The balancing cylinder of our robot hangs on two pins, each through a roller bearing of 45 × 75 × 40 mm, whose inner ring is 55 mm outside. I need one spacer for three places beside these bearings, 4,500 a year.

Counting from the bearing's side face along the pin:

- At the rear pin, a machined face of the column stands 7.5 mm away. An M12 screw clamps inner ring and spacer against it with about 60 kN.
- At the front pin there is a raw cast face 9.5 mm away on each side. Here the spacer lies loose and limits how far the bearing can wander. It may rub.

Both pins measure 44.98 mm. The bearing's seals and outer ring mustn't be touched. Expect dust, little grease and slow rocking.

One ring must serve as a clamped spacer and as a loose rubbing washer. The rear pin sets the width: 7.5 mm, exactly the gap there. At the front the same ring leaves 2 mm a side, which absorbs the scatter of the raw castings and still keeps the bearing near the middle.

Phosphor bronze suits the front places, where the ring rubs on iron and steel with little grease. It is turned from tube, so little is cut away.

The bore is 45.2 mm, loose on the pin. The outside is 54, half a millimetre inside the bearing's inner ring all round, so it can't reach the seal. Between the 0.5 mm chamfers a face of about 530 mm² is left. The rear screw's 60 kN presses it with 113 MPa.

CAD program (build123d, mm):

```python
"""Thrust ring."""

from collections import namedtuple
from build123d import *

BEARINGS = {"6001": (12, 28, 8), "3001": (12, 28, 12), "6004": (20, 42, 12), "6902": (15, 28, 7), "6906": (30, 47, 9), "6908": (40, 62, 12), "6301": (12, 37, 12), "6306": (30, 72, 19), "NNF5009": (45, 75, 40)}
TAIL_Y = (-177.5, 134)
BALANCER_Y = -205
PIVOT_D = 45
Turned = namedtuple("Turned", "outside inside grooves inner_grooves threads inner_threads edge", defaults=[(), (), (), (), (), 0.5])


def cornered(points):
    """The sketch inside the points; a third number rounds that corner."""
    if sum(p[0] * q[1] - q[0] * p[1] for p, q in zip(points, [*points[1:], points[0]])) < 0:
        points = points[::-1]
    with BuildSketch() as sketch:
        Polygon(*[p[:2] for p in points], align=None)
        for x, y, r in (p for p in points if len(p) > 2):
            fillet(sketch.vertices().sort_by_distance((x, y, 0))[0], r)
    return sketch.sketch


def spin(points, at=Plane.XY, mode=Mode.ADD):
    """Revolves a section of (radius, height) about the plane's normal."""
    return revolve(cornered(points).moved(at.location * Plane.XZ.location), Axis(at.origin, at.z_dir), mode=mode)


def to_axis(points):
    """A profile closed along the axis."""
    return [(0, points[0][1])] * bool(points[0][0]) + list(points) + [(0, points[-1][1])] * bool(points[-1][0])


def rod(d, start, end, at=Plane.XY, mode=Mode.ADD, points=((0, 0),)):
    with Locations(*[at.location * Pos(x, y, (start + end) / 2) for x, y in points]):
        Cylinder(d / 2, abs(end - start), mode=mode)


def steps(profile):
    """(diameter, from, to) for each step of a turned profile."""
    ends = [profile[0], *(z for _, z in profile[1:])]
    return [(d, a, b) for (d, _), a, b in zip(profile[1:], ends, ends[1:])]


def chamfered(profile, edge, side):
    """The (radius, z) corners of a turned outside (side 1) or inside (-1), with a lead-in on each edge that stands out."""
    rows, points = steps(profile), []
    for k, (d, a, b) in enumerate(rows):
        for z, other, way in ((a, k - 1, 1), (b, k + 1, -1)):
            drop = side * (d - rows[other][0]) / 2 if 0 <= other < len(rows) else edge + 1
            lead = min(edge, drop - 0.5)
            if d and 0 < drop < 0.45:
                points += [(d / 2, z + way)]
            else:
                points += [(d / 2 - side * lead, z), (d / 2, z + way * lead)][::way] if d and lead > 0.2 else [(d / 2, z)]
    return points


def turn(shape):
    spin(to_axis(chamfered(shape.outside, shape.edge, 1)))
    hollow = []
    for point in [*chamfered(shape.inside, shape.edge, -1), (0, 0)] if shape.inside else []:
        if point[0]:
            hollow.append(point)
        elif hollow:
            spin(to_axis(hollow), mode=Mode.SUBTRACT)
            hollow = []
    for d, a, b in shape.grooves:
        spin([(d / 2, a), (d / 2 + 8, a), (d / 2 + 8, b), (d / 2, b)], mode=Mode.SUBTRACT)
    for d, a, b in shape.inner_grooves:
        rod(d, a, b, mode=Mode.SUBTRACT)


PIVOT_BEARING = BEARINGS["NNF5009"]
TAIL_FACE = BALANCER_Y - TAIL_Y[0]
BEARING_HALF = PIVOT_BEARING[2] / 2
THRUST_RING = Turned((0, (54, -TAIL_FACE - BEARING_HALF)), (0, (PIVOT_D + 0.2, -TAIL_FACE - BEARING_HALF)))

with BuildPart() as spacer:
    turn(THRUST_RING)

result = spacer.part
```
